Something must pull the jaw of this locking plier open, and keep its linkage seated, whenever the hand relaxes. It works between two points whose distance changes from 27.9 mm with the jaw wide open to 38.4 mm with it shut.

At the jaw end it takes hold in a 3 mm hole through a web 2.2 mm thick, sunk in the middle of the jaw. At the handle end there is a steel tab, 1.8 mm wide and 1.5 mm thick, which stands across the channel; the 27.9 and 38.4 mm are measured to the centre of the loop round it. The channel is 7 mm wide.

It should still pull at the widest opening, and not exceed 30 N when shut, since the hand works against it. The tool is opened and shut many times a day, in damp and oil. One per tool, 200,000 tools a year.

A stretch of 10.5 mm with less than 30 N at the end asks for a soft tension spring. I coil it from 0.7 mm spring wire on a mean diameter of 4.1 mm, with 18 and a quarter coils. The rate is 80,000 × 0.7⁴ / (8 × 4.1³ × 18.25) = 1.9 N/mm.

The free length is set so that it is still drawn out by 1.4 mm at the widest opening. It pulls there with 2.7 N, which is little, and with about 23 N when shut. The wire then sees 8 × 23 × 4.1 / (π × 0.7³) = 700 MPa in shear, before the curvature is counted.

The hooks see twice that, in bending: 16 × 23 × 4.1 / (π × 0.7³) = 1,400 MPa, and about 1,600 with the curvature. That is some 70% of the 2,300 MPa at which such wire breaks. It will bear a steady pull, but for 100,000 strokes handbooks allow only about half, so the hooks will tire first. Samples must be cycled over the full 10.5 mm before the spring is ordered. If the hooks break early, 0.6 mm wire in 22 and a quarter coils of the same diameter and free length brings them down to 970 MPa before curvature, with 10 N when shut and only 1.2 N at the widest opening.

Outside it measures 4.8 mm, inside the 7 mm channel. Both hooks have the coil's own radius, which goes round the web and over the tab's corners. They stand a quarter turn apart, and the jaw's hook has a longer leg. It is stress relieved, plated and baked.

The part in FreeCAD (millimetres):

```python
"""Spring, drawn stretched by 7.4 mm, as it lies in the tool with the jaw 21.5 degrees open.

The crowns of the hooks lie at z = 0 and z = SPRING_L, a quarter turn apart. SPRING_L is 35.4 mm here;
the free spring, as it is coiled, measures 28.0 mm between the same points, on the wire's centre line.
"""

import FreeCAD as App
import Part
from FreeCAD import Vector
from math import cos, radians, sin, sqrt

JAW_TILT = 9.5
OPENING = 21.5
SHEET = 1.5
EYE_AT = (-2.6, -12.5)
FOLD_R = 2.25
TAB_AT = (31, 5.3)
TAB_W = 1.8
WIRE, COIL_R, COILS, LEG_R, FRONT_LEG, HOOK_TAIL = 0.7, 2.05, 18.25, 0.9, 6.5, 4
REAR_LEG = 1.5
HOOK_IN_EYE, HOOK_PLAY = 0.55, 0.05


def polar(length, angle):
    return Vector(length * cos(radians(angle)), length * sin(radians(angle)), 0)


def line(start, end):
    return Part.LineSegment(start, end).toShape()


def spline(start, end, start_tangent, end_tangent):
    curve = Part.BSplineCurve()
    curve.interpolate(Points=[start, end], InitialTangent=start_tangent, FinalTangent=end_tangent)
    return curve.toShape()


jaw_angle = JAW_TILT + OPENING
eye = polar(EYE_AT[0], jaw_angle) + polar(EYE_AT[1], jaw_angle + 90)
loop = Vector(*TAB_AT) + Vector(FOLD_R + SHEET - sqrt((COIL_R - WIRE / 2 - HOOK_PLAY) ** 2 - (TAB_W / 2) ** 2), 0, 0)
pull = (loop - eye).normalize()
hook, seat = eye + pull * HOOK_IN_EYE, loop + pull * COIL_R
SPRING_L = (seat - hook).Length

low, high = COIL_R + FRONT_LEG, SPRING_L - COIL_R - REAR_LEG
rise, skip = high - low - 2 * LEG_R, 30  # each leg takes the last degrees of the coil
z = Vector(0, 0, 1)
coil = (
    Part.makeHelix(rise / (COILS - skip / 180), rise, COIL_R)
    .translated(z * (low + LEG_R))
    .rotated(Vector(0, 0, 0), z, skip)
    .Edges[0]
)
first, last = coil.FirstParameter, coil.LastParameter

front, rear = polar(COIL_R, 0), polar(COIL_R, 360 * COILS)
front_crown, rear_crown = z * COIL_R, z * (SPRING_L - COIL_R)
tip = front_crown - front + z * HOOK_TAIL
path = Part.Wire(
    [
        line(tip, front_crown - front),
        Part.Arc(front_crown - front, Vector(0, 0, 0), front_crown + front).toShape(),
        line(front_crown + front, front + z * low),
        spline(front + z * low, coil.valueAt(first), z, coil.tangentAt(first)),
        coil,
        spline(coil.valueAt(last), rear + z * high, coil.tangentAt(last), z),
        line(rear + z * high, rear_crown + rear),
        Part.Arc(rear_crown + rear, z * SPRING_L, rear_crown - rear).toShape(),
        line(rear_crown - rear, rear_crown - rear - z * 0.5),
    ]
)

profile = Part.Wire([Part.Circle(tip, Vector(0, 0, -1), WIRE / 2).toShape()])
result = path.makePipeShell([profile], True, False)
Part.show(result)
```
